On a vacuum lifter the driver reads the vacuum at the pad, not in the tank. One post carries the instruments and joins them to the pad's sensing tube.

- It stands upright on top of a 267 mm tank, fixed for good. The tank's wall has no hole there, and no air may pass between tank and post.
- Front: a dial gauge with a G1/4 back entry, its axis 84.5 mm above the tank's top.
- A guard ring round the gauge, 127 mm outside and 50 mm deep, is welded to the post's front face and should rest on it at top and bottom.
- Back: a vacuum switch, G1/4, with a box 50 mm square that must clear the tank.
- Right side: a G1/4 fitting for the sensing tube.
- Each male thread is 10 mm long.
- Knocks from hoses and hands; rain.
- 20 a year.

A solid square bar can be post and manifold at once. I saw it from 35 mm S235 bar, so each instrument gets a flat face.

An 8 mm air way is drilled up from the foot to the gauge's level. The unbroken tank wall closes its lower end, and the weld all round seals it.

The three G1/4 ports lie 84.5, 60.5 and 31.5 mm above the tank. At different heights their drillings don't run into each other. Each is drilled 19 mm deep from its face, past the bar's centre, so it surely opens into the air way. The threads are 13 mm long for 10 mm fittings.

The guard ring reaches 148 mm above the tank. The post is 152 mm high, so the ring bears on it at top and bottom.

CAD program (build123d, mm):

```python
"""Gauge post."""

from collections import namedtuple
from build123d import *

RIGHT = (1, 0, 0)
FRONT = (0, -1, 0)
BACK = (0, 1, 0)
UP = (0, 0, 1)
CUT = Mode.SUBTRACT
Thread = namedtuple("Thread", "d pitch core")
G14 = Thread(13.16, 1.337, 11.8)
DRILL_POINT = 0.3  # height of a drill's cone, in diameters
LEAD_IN = 1  # depth of the countersink of a hole that is sunk
Bore = namedtuple("Bore", "at along d depth thread thread_depth kind", defaults=(None, 0, "drill"))


def tapped(at, along, thread, length, depth=None):
    return Bore(at, along, thread.core, depth or length + 3 * thread.pitch, thread, length)


def span(size):
    return (-size / 2, size / 2)


def place(origin, z=UP, x=None):
    return Plane(origin, x_dir=x, z_dir=z).location


TANK_D = 267
TANK_R = TANK_D / 2
GAUGE_Z, GAUGE_POST, GAUGE_POST_HEIGHT, GAUGE_WAY_D = 218, 35, 152, 8
SENSE_Z = 165
PAD_SWITCH_Z = 194
GAUGE_POST_HOLES = [Bore((0, 0, 0), UP, GAUGE_WAY_D, GAUGE_Z - TANK_R),
                    *[tapped((GAUGE_POST / 2 * x, GAUGE_POST / 2 * y, z - TANK_R), (-x, -y, 0), G14, 13, 19) for (x, y, _), z in ((FRONT, GAUGE_Z), (BACK, PAD_SWITCH_Z), (RIGHT, SENSE_Z))]]


def outline(corners, plane=Plane.XY):
    """A polygon's sketch; a corner's third number rounds it."""
    with BuildSketch(plane) as sketch:
        Polygon(*[c[:2] for c in corners], align=None)
        for x, y, radius in (c for c in corners if len(c) > 2):
            fillet(sketch.vertices().sort_by_distance((x, y, 0))[0], radius)
    return sketch.sketch


def block(xs, ys, zs, mode=Mode.ADD):
    with Locations(tuple(sum(span) / 2 for span in (xs, ys, zs))):
        Box(*[abs(b - a) for a, b in (xs, ys, zs)], mode=mode)


def drill(holes):
    alike = {}
    for hole in holes:
        alike.setdefault(hole._replace(at=None, along=None), []).append(place(hole.at, hole.along))
    for hole, places in alike.items():
        r = hole.d / 2
        plain = [(r + LEAD_IN, 0), (r, LEAD_IN)] if hole.kind == "sunk" else [(r, 0)]
        mouth = [(hole.thread.d / 2, 0), (hole.thread.d / 2, hole.thread_depth), (r, hole.thread_depth)] if hole.thread else plain
        tip = hole.depth + DRILL_POINT * hole.d * (hole.kind != "flat")
        with Locations(*places):
            add(Solid.revolve(outline([(0, 0), *mouth, (r, hole.depth), (0, tip)], Plane.XZ).face(), 360, Axis.Z), mode=CUT)


with BuildPart() as piece:
    block(span(GAUGE_POST), span(GAUGE_POST), (0, GAUGE_POST_HEIGHT))
    drill(GAUGE_POST_HOLES)

result = piece.part
```
